An 880 g battery pack stands in an open-topped cradle in a small robot. Design the piece that keeps it there. The crew must be able to remove it by hand when they change the pack.

Measure from the middle of the cradle's top face. The pack's top is 2.8 mm below that face. M3 threaded inserts sit at x ±71, in 10 mm round bosses flush with it. Two foam pads, 30 × 16 mm and 4 mm thick, go between this piece and the pack at x ±44.

The piece passes in and out through an opening 152 mm wide. If the robot falls over, allow three times the pack's weight, 26 N, pushing outward through the pads. The place is dry. We need one.

A flat strip does this job, and one strip is quickest to laser-cut from 2 mm 5052-H32 sheet. Tumbling takes off the edges that would cut fingers or the pack's sleeve.

The strap is 151 mm long, just under the 152 mm opening, and leaves 4.5 mm from each hole's centre to the end. Its 16 mm width matches the pads. Two 3.4 mm holes, 142 mm apart, take M3 thumb screws, so no tool is needed.

Lying on the cradle's top, it squeezes the 4 mm pads to 2.8 mm, which stops the pack rattling.

In a fall each pad pushes with 13 N, 27 mm from its screw: 351 N mm. The section modulus is 16 × 2² / 6 = 10.7 mm³, so the stress is 33 MPa, well below yield. The ends have 5 mm corner radii.

The model, in FreeCAD:

```python
"""Battery strap."""

import FreeCAD as App
import Part
from FreeCAD import Vector

SIDES = (1, -1)  # the robot's left, then its right

M3_FREE = 3.4
STRAP_T = 2
STRAP_W = 16
STRAP_HOLE_X = 71
STRAP_HOLES = [Vector(s * STRAP_HOLE_X, 0, 0) for s in SIDES]


def bore(shape, places, d, z0, z1):
    for place in places:
        base = place + Vector(0, 0, z0)
        shape = shape.cut(Part.makeCylinder(d / 2, z1 - z0, base))
    return shape


def both(half):
    return -half, half


def panel(x, y, radius, thickness):
    """A rounded rectangle between two pairs of limits."""
    box = Part.makeBox(x[1] - x[0], y[1] - y[0], thickness, Vector(x[0], y[0], 0))
    corners = [e for e in box.Edges if e.BoundBox.ZLength > thickness / 2]
    return box.makeFillet(radius, corners)


strap = panel(both(STRAP_HOLE_X + 4.5), both(STRAP_W / 2), 5, STRAP_T)
strap = bore(strap, STRAP_HOLES, M3_FREE, 0, STRAP_T)

result = strap
Part.show(result)
```
